Four leads enter a walker's control box through one opening in its floor. Something must close the opening round them.

- Opening: 50 × 10 mm with 4 mm corners, in a plastic floor 2.2 mm thick.
- Leads, along the opening's middle line, from its centre: 4 mm thick at −19; 6 mm at −9; 6 mm at +3; 2.6 mm at +19.
- The leads come with their plugs fitted, up to 16 × 8 mm. The plugs go through the opening first.
- A single lead must be replaceable without cutting its plug off.
- Rain and spray from above and the sides, to IPX3. The opening faces the ground.
- Pull on the leads is taken elsewhere.
- 2,000 a year.

The plugs are larger than the leads' holes, so the leads can't be threaded in. Each hole therefore has a slit, 0.8 mm wide, out to the same long edge. The leads are laid in from the side, and then the grommet is pushed into the floor, which holds the slits together in line.

EPDM stands weather and is soft enough to open at the slits and to snap in. It is pressed and cured in a simple mould, and its lip is stripped out.

The neck matches the opening, 50 × 10 mm and 2.2 high. Outside, a flange 1.6 mm wider all round covers the edge. Inside, a lip stands out by 0.8 mm and tapers upward, so it goes in from below and then holds. The whole is 5 mm thick.

The holes have the leads' own diameters, so they close on them. The slits stay slightly open, which is acceptable because the opening faces down and spray comes from above and the sides.

The model, in OpenSCAD:

```openscad
// Lead grommet. Slit, so that the leads go in from the side with their plugs on.
// The origin is the box's, z up: the opening's centre is at x = -15, y = 25, and the floor's underside at z = -62.

$fn = 96;
eps = 0.01;

GRIP_LEAD_D = 2.6;
LEAD_D = 6;
BOX_WALL = 2.2;
BOX_DOWN = -62;
INLET_X = -15;
INLET_Y = 25;
INLET_L = 50;
INLET_W = 10;
INLET_R = 4;
INLETS = [  // x and diameter of each lead
    [-34, 4],           // resistor
    [-24, LEAD_D],      // right motor
    [-12, LEAD_D],      // left motor
    [4, GRIP_LEAD_D],   // grip
];
SLIT = 0.8;
SLIT_L = 8;

FLOOR_Z = BOX_DOWN + BOX_WALL;

low = BOX_DOWN - 1.4;
high = FLOOR_Z + 1.4;

// The inlet's outline, through which the plugs pass, moved out by grow0 at z0 and by grow1 at z1.
module block(z0, grow0, z1, grow1) {
    hull()
        for (i = [-1, 1], j = [-1, 1])
            translate([INLET_X + i * (INLET_L / 2 - INLET_R), INLET_Y + j * (INLET_W / 2 - INLET_R), z0])
                cylinder(h = z1 - z0, r1 = INLET_R + grow0, r2 = INLET_R + grow1);
}

// A lead's hole and the slit that opens it to the side.
module lead(x, d) {
    translate([x, INLET_Y, low - eps])
        cylinder(h = high - low + 2 * eps, d = d);
    translate([x - SLIT / 2, INLET_Y, low - eps])
        cube([SLIT, SLIT_L, high - low + 2 * eps]);
}

difference() {
    union() {
        block(low, 1.6, BOX_DOWN, 1.7);
        block(BOX_DOWN - eps, 0, FLOOR_Z + eps, 0);
        hull() {
            block(FLOOR_Z, 0.8, FLOOR_Z + 0.5, 0.8);
            block(FLOOR_Z + 0.5, 0.8, high, -0.1);
        }
    }
    for (inlet = INLETS)
        lead(inlet[0], inlet[1]);
}
```
